Eight hand holes in the hollow cast frames of a rate table need lids. Fitters reach through them to plug and clip cables, then close them for months.

Every hole is alike. The window is 84 x 48 mm, centred in a recess 113 x 77 with 4.5 mm corners, 3 deep. Four M3 threads stand in the recess at 98 x 62. The frames' outer faces should look and feel unbroken, since people handle them.

The frames turn about more than one axis, so a lid sees up to 50 m/s² in any direction, and may hang upside down. Indoor air, IP20. Lids must be interchangeable. We need 160 a year.

At 69 g, the lid pulls on its screws with about 3.5 N at 50 m/s², plus its weight. Strength decides nothing here, and fit decides the rest.

The lid is 5052 aluminium sheet, 3.04 mm thick to fill the recess. It is cut by laser, which repeats the outline closely enough for any lid to fit any hole, then tumbled to take off sharp edges and painted. It measures 112 x 76 with 4 mm corners, 0.5 mm inside the recess all round. That leaves 14 mm of overlap round the window.

The four screws sit in the middle of that overlap, 7 mm from each edge. Their countersinks are 6.7 mm wide, which leaves 3.6 mm of metal to the edge and brings the heads level with the face. There is no gasket, because IP20 doesn't ask for one.

The part in build123d (millimetres):

```python
"""Access cover."""

import math
from functools import cache
from typing import NamedTuple
from build123d import *

SHEET = 3.04
ACCESS = (112, 76, 4)
ACCESS_PITCH = (98, 62)
CLEARANCE = {3: 3.4, 4: 4.5, 5: 5.5, 6: 6.6, 8: 9, 12: 13.5}
COUNTERBORE = {3: 6, 5: 9.5, 6: 11, 8: 15}


class Holes(NamedTuple):
    """Like holes in one face, whose z points out of the metal. d is drilled to depth; tap is the thread's size."""
    name: str
    face: Plane
    spots: list
    d: float
    depth: float
    through: bool = False
    tap: float = 0
    thread: float = 0
    counterbore: tuple = None
    countersink: float = 0
    reamed: bool = False
    pitch: float = 0


def clear(name, face, spots, size, depth, sunk=0, countersunk=False):
    return Holes(name, face, spots, CLEARANCE[size], depth, True, counterbore=(COUNTERBORE[size], sunk) if sunk else None, countersink=2.24 * size * countersunk)


def drill(*groups):
    """Cuts holes into the part in hand. A blind hole ends in the drill's point."""
    tools = []
    for h in groups:
        r, end = h.d / 2, -h.depth - 0.1 * h.through
        wall = [(r, end), (0, end if h.through else end - r / math.tan(math.radians(59)))]
        if h.tap:
            wall = [(h.tap / 2, 0.1)] + ([(h.tap / 2, end), (0, end)] if h.thread >= h.depth else [(h.tap / 2, -h.thread), (r, -h.thread), *wall])
        elif h.counterbore:
            wall = [(h.counterbore[0] / 2, 0.1), (h.counterbore[0] / 2, -h.counterbore[1]), (r, -h.counterbore[1]), *wall]
        else:
            wall = [(r, 0.1), *wall]
        if h.countersink:
            mouth = wall[0][0]
            wall = [(h.countersink / 2 + 0.1, 0.1), (mouth, mouth - h.countersink / 2), *wall[1:]]
        tool = Solid.revolve(Face(Wire.make_polygon([(x, 0, z) for x, z in [(0, 0.1), *wall]])), 360, Axis.Z)
        tools += [tool.moved(h.face.location * Pos(spot)) for spot in h.spots]
    if tools:
        add(tools, mode=Mode.SUBTRACT)


def grid(w, h, x=0, y=0):
    return [(x + i * w / 2, y + j * h / 2) for i, j in ((1, 1), (-1, 1), (-1, -1), (1, -1))]


def top(z):
    return Plane.XY.offset(z)


@cache
def rounded(w, h, r):
    with BuildSketch() as outline:
        RectangleRounded(w, h, r)
    return outline.sketch


ACCESS_COVER_HOLES = [clear("screws", top(SHEET), grid(*ACCESS_PITCH), 3, SHEET, countersunk=True)]

with BuildPart() as cover:
    extrude(rounded(*ACCESS), SHEET)
    drill(*ACCESS_COVER_HOLES)

result = cover.part
```
